A 0.05 mm copper wire must be drawn forward by compressed air at 3 bar, using no more than 40 l/min, and this part is where air and wire meet. It sits still in a brass sleeve; counted backwards from the sleeve's front face, the sleeve's bore is 11 mm up to 14.2 mm and 10 mm from 15.2 to 19 mm, where a lip stops the part, and a 4 mm air inlet enters from the side at 12 mm. The wire arrives through a ceramic nozzle 2 mm across and 12 mm long, flush at 19 mm, whose front 4 mm are at most 1.45 mm across, and leaves through a tube of 2 mm outside and 1.5 mm bore that begins at the front face and runs on inside a 7 mm bore. Air must not escape along the sleeve; ten parts a year.

Air that enters straight from the side would blow both ways, so the jet slants: 0.8 mm, 30 degrees to the wire and pointing forward. It breaks into the bore about 2 mm ahead of the nozzle's outlet and draws the wire out behind it. At 3 bar it passes 0.50 mm² × 4 bar absolute × 12 = 24 l/min.

A waist 6 mm across leads the air round from the inlet. Its front flank is a cone square to the jet, so the small drill starts without wandering. An O-ring groove lies on each side of the waist. The rear land is 9.95 mm and the front one 10.95 mm; the rear ring, about 10.5 mm across, therefore passes the inlet's edge without being cut on the way in.

The 1.5 mm bore opens to 2.05 mm at both ends, for the nozzle behind and the tube in front. A nose 5 mm across and 6 mm long gives the tube its glued length. I turn it from stainless 303, which damp air will not rust.

The part in build123d (millimetres):

```python
"""Guide head."""

import math
from build123d import *

EDGE = 0.3  # broken edge of turned pieces
RUN = 0.05
PLATE_X = 260
MANIFOLD_X = 241
GUIDE_D = 10
TUBE_D = 2
TUBE_BORE = 1.5
GUIDE_WAIST = 6
GUIDE_NOSE = (5, 6)
JET_D, JET_ANGLE, JET_R = 0.8, 30, 4  # the air enters slanting forward, and so draws the wire in behind it
NOZZLE_D = 2
NOZZLE_NOSE = 4
ENTRY_NOZZLE = (12, 0.2)
COCK_X = 253
CUT = Mode.SUBTRACT


def polar(r, angle):
    return r * math.cos(math.radians(angle)), r * math.sin(math.radians(angle))


def point_of(d):
    """Length of a 118 degree drill point."""
    return d / 2 / math.tan(math.radians(59))


def hole(mouths, way, d, depth, blind=False, bore=None, sink=0, core=None, clear=0):
    """Holes from their mouths along a way. bore: (d, depth) of a counterbore; sink: diameter of a
    countersink; core: (d, depth) of a tap drill that runs on; clear: length freed before the mouth."""
    section = [(0, -clear)]
    if bore:
        section += [(bore[0] / 2, -clear), (bore[0] / 2, bore[1]), (d / 2, bore[1])]
    elif sink:
        section += [(sink / 2, -clear)] * bool(clear) + [(sink / 2, 0), (d / 2, (sink - d) / 2)]
    else:
        section += [(d / 2, -clear)]
    section += [(d / 2, depth)]
    if core:
        d, depth = core
        section += [(d / 2, section[-1][1]), (d / 2, depth)]
    section += [(0, depth + point_of(d) * blind)]
    tool = Solid.revolve(Face(Wire.make_polygon([(r, 0, z) for r, z in section])), 360, Axis.Z)
    add([Plane(m, z_dir=way).location * tool for m in mouths], mode=CUT)


def contour(profile):
    """Half section (r, z) of a turned piece. A profile is (start, outside, bore), each side a list of steps
    (d, up to z) or cones (d, d, up to z). Square corners are broken by EDGE, or by the profile's fourth size outside and its fifth in the bore."""
    def side(steps):
        z, points = profile[0], []
        for *ds, end in steps:
            points += [(ds[0] / 2, z), (ds[-1] / 2, end)]
            z = end
        return points

    outside = side(profile[1])
    ends, (edge, bore_edge, *_) = (outside[0][1], outside[-1][1]), (*profile[3:], EDGE, EDGE)
    raw = outside + side(profile[2] or [(0, ends[1])])[::-1]
    raw = [p for k, p in enumerate(raw) if math.dist(p, raw[k - 1]) > 1e-6]
    points = []
    for a, b, c in zip(raw[-1:] + raw, raw, raw[1:] + raw[:1]):
        la, lc = math.dist(a, b), math.dist(b, c)
        turn = ((b[0] - a[0]) * (c[1] - b[1]) - (b[1] - a[1]) * (c[0] - b[0])) / la / lc
        size = min(edge if b in outside else bore_edge, 0.4 * la, 0.4 * lc)
        fine_bore = b not in outside and (b[0] < 1.2 or b[0] < 3.9 and b[1] not in ends)
        if turn > 0.999 and b[0] > 0.5 and size > 0.15 and not fine_bore:
            points += [tuple(q + (p - q) * size / n for p, q in zip(far, b)) for far, n in ((a, la), (c, lc))]
        else:
            points.append(b)
    return points


def turned(profile):
    """Revolves a profile about Z."""
    with BuildSketch(Plane.XZ) as sketch:
        Polygon(*contour(profile), align=None)
    revolve(sketch.sketch, Axis.Z)


AIR_Z, GUIDE_L = COCK_X - MANIFOLD_X, PLATE_X - MANIFOLD_X
GUIDE_RINGS = (AIR_Z - 4.6, AIR_Z + 4.6)
GUIDE_STEP = 1  # the front half is wider, so that the rear seal clears the air inlet on its way in
GUIDE_LAND, GUIDE_GROOVE = GUIDE_D - RUN, 7.6
JET_SLOPE, FLANK_Z = math.tan(math.radians(JET_ANGLE)), GUIDE_RINGS[0] + 2  # the air groove's front flank stands square to the jet
JET_MOUTH, JET_WAY = (0, JET_R, FLANK_Z + ((GUIDE_LAND + GUIDE_STEP) / 2 - JET_R) * JET_SLOPE), (0, *polar(-1, 90 - JET_ANGLE))
JET_L = (JET_R - 0.2) / math.sin(math.radians(JET_ANGLE))
GUIDE_HEAD = (-GUIDE_NOSE[1],
              [(GUIDE_NOSE[0], 0), (GUIDE_LAND + GUIDE_STEP, GUIDE_RINGS[0] - 1), (GUIDE_GROOVE + GUIDE_STEP, GUIDE_RINGS[0] + 1), (GUIDE_LAND + GUIDE_STEP, FLANK_Z),
               (GUIDE_LAND + GUIDE_STEP, GUIDE_WAIST, FLANK_Z + (GUIDE_LAND + GUIDE_STEP - GUIDE_WAIST) / 2 * JET_SLOPE), (GUIDE_WAIST, AIR_Z + 2.2),
               (GUIDE_LAND, GUIDE_RINGS[1] - 1), (GUIDE_GROOVE, GUIDE_RINGS[1] + 1), (GUIDE_LAND, GUIDE_L)],
              [(TUBE_D + RUN, 0), (TUBE_BORE, GUIDE_L - ENTRY_NOZZLE[0] + NOZZLE_NOSE), (NOZZLE_D + RUN, GUIDE_L)])

with BuildPart() as head:
    turned(GUIDE_HEAD)
    hole([JET_MOUTH], JET_WAY, JET_D, JET_L, blind=True, clear=0.2)

result = head.part
```
